- Houses the board that reads a robot's position sensors, on the side of its connector console.
- Datum: the centre of the console's port, 46 mm across, in a flat pad of 112 × 72 mm. A gasket lies between.
- Four M6 screws enter the pad at ±42 and ±22 mm. They are driven from inside the housing.
- Board: 112 × 74 × 1.6 mm, with M3 screws at 102 × 64 mm. It lies parallel to the pad.
- Four 8 mm leads and one of 6 mm plug in on the board's outer face. They arch up to 40 mm above it, then pass round its lower edge to the port.
- A flat lid with a gasket closes the outer side; it takes its outline from this part.
- The top of the robot's pedestal lies 90 mm below the port's centre.
- IP65, wood dust, knocks from tools.
- Yearly need: 300.

The leads set the size, more than the board. Behind the board I leave 16 mm for them to reach the port, and in front 64 mm for their 40 mm arch. With a 6 mm back, the housing is 88 mm deep.

It measures 156 × 152 mm at the rim. Its centre lies 40 mm above the port's, which puts the port at the board's lower edge, where the leads come round.

A sand casting in A356 gives walls, corner bosses and board posts in one piece, with no seam to seal. A pattern suits 300 a year better than a die. Walls are 6 mm at the rim and 6.8 mm at the back, with 1.5° of draft outside and 2° inside so that the pattern leaves the sand.

The four corners are solid, 22 mm square, and take M6 threads 14 mm deep for the lid. They stand inside the outline, so the rim stays one plain face, milled flat for the gasket. Four drafted posts carry the board on M3 threads. The port and its four screw holes are cut through the back.

The two lower port screws need room cut for their heads. These are 10 mm across and reach 27 mm below the port's centre, but at the back the inside of the cast wall stands 26.9 mm below it, before any casting tolerance or fillet. Both holes therefore have a spot face 12 mm across and 0.5 mm deep, which leaves 1 mm round each head. It is milled from inside, with a cutter that reaches 82.5 mm in from the rim. Over the last 30 mm the cutter also takes up to 1.1 mm off the wall beside the holes and leaves over 5.5 mm.

CAD program (CadQuery, mm):

```python
"""Data junction housing.

The origin is the middle of the rim, on the outer side; z runs in to the back at 88, and y points down.
The port through the back is centred at (0, 40, 88), in line with the console's.
"""

import math
import cadquery as cq

STOCK = 3  # machining stock on castings
PITCH = {3: 0.5, 6: 1}
CLEARANCE = {6: 6.6}
PORT_D = 46
DATA_PORT_SCREWS = (84, 44)
BOX_WALL = 6
BOX_BOSS = 22
BOX_DRAFT = 1.5
BOX_W, BOX_H, BOX_DEEP = 156, 152, 88
BOX_RISE = 40  # the housing's centre lies so far above the port's
BOARD_HOLES = (102, 64)
BOARD_POST = 16
PORT_SPOT = (12, 31, -0.5)  # spot face of a lower port screw: diameter, top and floor from the back's inside; it starts above where the cutter meets the drafted wall


def contour(points, z):
    """A closed wire at height z through (x, y, corner radius), with square corners."""
    spots = [cq.Vector(x, y) for x, y, _ in points]
    ends = []
    for k, p in enumerate(spots):
        r = points[k][2]
        a = (spots[k - 1] - p).normalized()
        b = (spots[(k + 1) % len(spots)] - p).normalized()
        ends.append((p + a * r, p + b * r))
    wire = cq.Workplane("XY", origin=(0, 0, z)).moveTo(ends[-1][1].x, ends[-1][1].y)
    for start, end in ends:
        wire = wire.lineTo(start.x, start.y).tangentArcPoint((end.x, end.y), relative=False)
    return wire.close().val()


def tapped(spacing, z, m, depth):
    """Four tapped holes that run from z toward the back, with their drill points."""
    core = m - PITCH[m]
    deep = depth + 3 * PITCH[m]
    hole = (
        cq.Workplane("XZ")
        .polyline([
            (0, -0.01), (m / 2, -0.01), (m / 2, depth),
            (core / 2, depth), (core / 2, deep), (0, deep + 0.3 * core),
        ])
        .close()
        .revolve(360, (0, 0), (0, 1))
        .translate((0, 0, z))
        .val()
    )
    return cq.Workplane("XY").rarray(*spacing, 2, 2).eachpoint(lambda loc: hole.moved(loc))


# Drafted outside
housing = (
    cq.Workplane("XY", origin=(0, 0, -STOCK))
    .placeSketch(cq.Sketch().rect(BOX_W, BOX_H).vertices().fillet(12))
    .extrude(BOX_DEEP + STOCK, taper=BOX_DRAFT)
    .faces(">Z").edges().fillet(3)
)

# Room inside, notched around the lid's bosses
w, h, notch = BOX_W / 2 - BOX_WALL, BOX_H / 2 - BOX_WALL, BOX_BOSS - BOX_WALL
room = []
for i, j in ((1, 1), (-1, 1), (-1, -1), (1, -1)):
    corner = [
        (i * w, j * (h - notch), 6),
        (i * (w - notch), j * (h - notch), 7),
        (i * (w - notch), j * h, 6),
    ]
    room += corner[::i * j]
kx = 1 - 0.027 * BOX_DEEP / (w - notch)
ky = 1 - 0.027 * BOX_DEEP / (h - notch)
inside = cq.Solid.makeLoft(
    [
        contour(room, -STOCK),
        contour([(x * kx, y * ky, r) for x, y, r in room], BOX_DEEP - BOX_WALL),
    ],
    True,
)
housing = housing.cut(cq.Workplane(obj=inside))

# Board posts
post_h = BOARD_POST + 1
post = cq.Solid.makeCone(
    13 / 2,
    13 / 2 - post_h * math.tan(math.radians(5)),
    post_h,
    cq.Vector(0, 0, BOX_DEEP - BOX_WALL + 1),
    cq.Vector(0, 0, -1),
)
housing = housing.union(
    cq.Workplane("XY").rarray(*BOARD_HOLES, 2, 2).eachpoint(lambda loc: post.moved(loc))
)

# Machined rim
housing = housing.cut(
    cq.Workplane("XY").rect(BOX_W + 20, BOX_H + 20).extrude(-STOCK - 0.5)
)

# Port and its screws
port = cq.Workplane("XY", origin=(0, BOX_RISE, BOX_DEEP)).circle(PORT_D / 2).extrude(-BOX_WALL - 1)
port_screws = (
    cq.Workplane("XY", origin=(0, BOX_RISE, BOX_DEEP))
    .rarray(*DATA_PORT_SCREWS, 2, 2)
    .circle(CLEARANCE[6] / 2)
    .extrude(-BOX_WALL)
)
spot_d, spot_top, spot_floor = PORT_SPOT
sx, sy = DATA_PORT_SCREWS
spots = (
    cq.Workplane("XY", origin=(0, BOX_RISE, BOX_DEEP - BOX_WALL - spot_floor))
    .pushPoints([(-sx / 2, sy / 2), (sx / 2, sy / 2)])
    .circle(spot_d / 2)
    .extrude(spot_floor - spot_top)
)
housing = housing.cut(port).cut(spots).cut(port_screws)

# Tapped holes for the lid and the board
BOARD_Z = BOX_DEEP - BOX_WALL - BOARD_POST
housing = housing.cut(tapped((BOX_W - BOX_BOSS, BOX_H - BOX_BOSS), 0, 6, 14))
housing = housing.cut(tapped(BOARD_HOLES, BOARD_Z, 3, 9))

result = housing
```
